A slim home battery stands 50 mm from a house wall and would tip if pushed. Two brackets tie it back, one near each side; 4,000 a year.

Measure from the wall (y = 0) and from the top of the ledge in the battery's back (z = 0).

- The ledge is 1.5 mm sheet and runs from y = 50 to y = 105. It has M6 threads, 4 mm deep below the sheet, at y = 66 and y = 88, for M6 × 10 screws.
- The battery's side is 13 mm outboard of these screws. A panel stands above the ledge at y = 103.
- A plug sits in the ledge at y = 90. Its head is 20 mm across and 1.5 mm high, and its edge comes to 11.6 mm inboard of the screws.
- An M8 anchor sits in the wall at z = 28. Installers drill to about 2 mm in height.

A push at one corner of the battery's top pulls that side's anchor with up to 225 N. The bracket must also keep the 50 mm gap when the battery is pushed back. It is in view from the side, in a dry room.

An angle does both jobs: a foot on the ledge and an upright leg flat on the wall. It is cut from 4 mm S235, folded and powder coated.

The pull acts 26 mm above the middle of the foot: 225 × 26 = 5,850 N·mm. At a screw hole the section is (22 − 6.6) × 4² / 6 = 41 mm³, so the stress is 142 MPa. Three millimetres would reach about 260 MPa, past the steel's yield. With 4 mm, an M6 × 10 screw also passes bracket and sheet and still fills the 4 mm thread.

The width is 22 mm, which leaves 2 mm to the battery's side and 0.6 mm to the plug's head. The leg is 45 mm high. Its hole is an upright slot, 9 × 13 mm, for the installer's 2 mm up or down. The free corners are rounded to 4 mm, since hands work there.

The part in build123d (millimetres):

```python
"""Wall bracket. z = 0 is the ledge's top; the wall is at y = 180, so the brief's y is 180 less the y here."""

from build123d import *

DEPTH = 260
CLEAR = {3: 3.4, 4: 4.5, 6: 6.6, 8: 9}  # clearance hole by thread
SLOT = {4: 7, 6: 9.6, 8: 13}  # length of a slot, by thread
BACK_Y = DEPTH / 2
STAY_Y = (92, 114)
STAY_W = 22
STAY_T = 4
STAY_H = 45
STAY_GAP, ANCHOR_Z = 50, 28  # they leave this gap to the wall for air and cables; an M8 anchor in each


def folded(points, t, r=None):
    """Section of a folded sheet: the metal lies left of the line through the points; r is the inside radius."""
    corners = [Vector(p) for p in points]
    with BuildSketch() as section:
        with BuildLine():
            Polyline(corners)
            offset(amount=t, side=Side.LEFT, kind=Kind.INTERSECTION)
        make_face()
        for a, b, c in zip(corners, corners[1:], corners[2:]):
            outside = (b - a).cross(c - b).Z > 0
            near, far = section.vertices().sort_by_distance(b)[:2]
            for vertex, more in ((near, outside), (far, not outside)):
                fillet(section.vertices().sort_by_distance(vertex)[0], (r or t) + t * more)
    return section.sketch


def front(x, y, z):
    return Location((x, y, z), (90, 0, 0))


wall = BACK_Y + STAY_GAP
with BuildPart() as bracket:
    with BuildSketch(Plane.YZ):
        add(folded([(STAY_Y[0] - 10, 0), (wall, 0), (wall, STAY_H)], STAY_T))
    extrude(amount=STAY_W / 2, both=True)
    fillet(bracket.edges().filter_by(Axis.Y).group_by(Axis.Z)[-1] + bracket.edges().filter_by(Axis.Z).group_by(Axis.Y)[0], 4)
    with Locations([(0, y) for y in STAY_Y]):
        Hole(CLEAR[6] / 2)
    with BuildSketch(front(0, wall, ANCHOR_Z)):
        SlotOverall(SLOT[8], CLEAR[8], rotation=90)
    extrude(amount=STAY_T, mode=Mode.SUBTRACT)

result = bracket.part
```
